The base of a hospital delivery robot rides on two rocker arms, and this part is the axis on which one of them swings. Two steel legs, 5 mm thick with reamed 16 mm holes, stand 92 mm apart over their outer faces; between them turns a tube on two plastic bushes of 16 mm bore, centred 31.7 mm either side of the middle. The arm swings through 13° with up to 1.5 kN on one bush, near a floor that is mopped daily. A technician must be able to take the part out with hand tools once the legs are unscrewed from the robot; in place, 20 mm is free beyond each leg. The maker needs 400 a year.

The pin must carry 1.5 kN close to one leg and still draw out by hand. From the bush's centre to the middle of the leg is 11.8 mm, so the bending stress is 1,500 × 11.8 / 398 = 44 MPa. Even plain stainless steel takes that easily; the bore of the bushes sets the diameter, not strength.

The pin is stainless steel 304, because C45, bare or blackened, rusts beside a floor that is mopped daily. The rust would wear the plastic bushes and could seize the pin in the legs, so that it no longer draws out by hand. The yield point of 304, about 190 MPa, is still over four times the stress. The legs' reamed holes are bare steel and can still rust, so they are smeared with waterproof grease whenever the pin goes in.

It is turned in one piece against the tailstock. The shank is 15.94 mm, a slip fit in the 16 mm holes. A head 22 mm across and 4 mm thick stops it at one leg. At the other end a groove, 15.2 mm in diameter and 1.1 mm wide, takes a standard circlip, in stainless steel too. The groove starts 92.5 mm below the head, just past the outer face of the second leg. The shank ends 4.5 mm beyond that leg, well inside the free space, with a 1 mm chamfer to lead it through the bushes.

CAD program (build123d, mm):

```python
"""Pivot pin, stainless steel 304. z = 0 is the underside of the head, on the outer face of one leg; the shank points to -z, and the middle between the legs lies at z = -46."""

import math
from build123d import *

PIN_SHANK_D = 15.94
HANGER_W = 92
PIN_HEAD_D, PIN_HEAD_T, PIN_L, PIN_GROOVE = 22, 4, HANGER_W + 4.5, (15.2, 1.1, -HANGER_W - 1.6)


def tan(degrees):
    return math.tan(math.radians(degrees))


def sin(degrees):
    return math.sin(math.radians(degrees))


def outline(corners, plane=Plane.XY):
    """A face through corners (u, v) or (u, v, radius), looking along the plane's normal."""
    if sum(a[0] * b[1] - b[0] * a[1] for a, b in zip(corners, corners[1:] + corners[:1])) < 0:
        corners = corners[::-1]
    points, ends, edges = [Vector(c[0], c[1]) for c in corners], [], []
    for k, (corner, p) in enumerate(zip(corners, points)):
        radius = corner[2] if len(corner) > 2 else 0
        back, ahead = (points[k - 1] - p).normalized(), (points[(k + 1) % len(points)] - p).normalized()
        half = back.get_angle(ahead) / 2
        middle = p + (back + ahead).normalized() * (radius / sin(half) - radius) if radius else None
        ends.append((p + back * (radius / tan(half)), middle, p + ahead * (radius / tan(half))))
    for (start, middle, end), following in zip(ends, ends[1:] + ends[:1]):
        if middle is not None:
            edges.append(Edge.make_three_point_arc(start, middle, end))
        if (following[0] - end).length > 1e-6:
            edges.append(Edge.make_line(end, following[0]))
    return plane * Face(Wire(edges))


def spun(corners):
    """A section (radius, z) to revolve about the z axis."""
    return outline(corners, Plane.XZ)


r, head, (root, width, groove) = PIN_SHANK_D / 2, PIN_HEAD_D / 2, PIN_GROOVE
with BuildPart() as pin:
    revolve(spun([(0, PIN_HEAD_T), (head - 1, PIN_HEAD_T), (head, PIN_HEAD_T - 1), (head, 0), (r, 0), (r, groove + width), (root / 2, groove + width), (root / 2, groove),
                  (r, groove), (r, 1 - PIN_L), (r - 1, -PIN_L), (0, -PIN_L)]))

result = pin.part
```
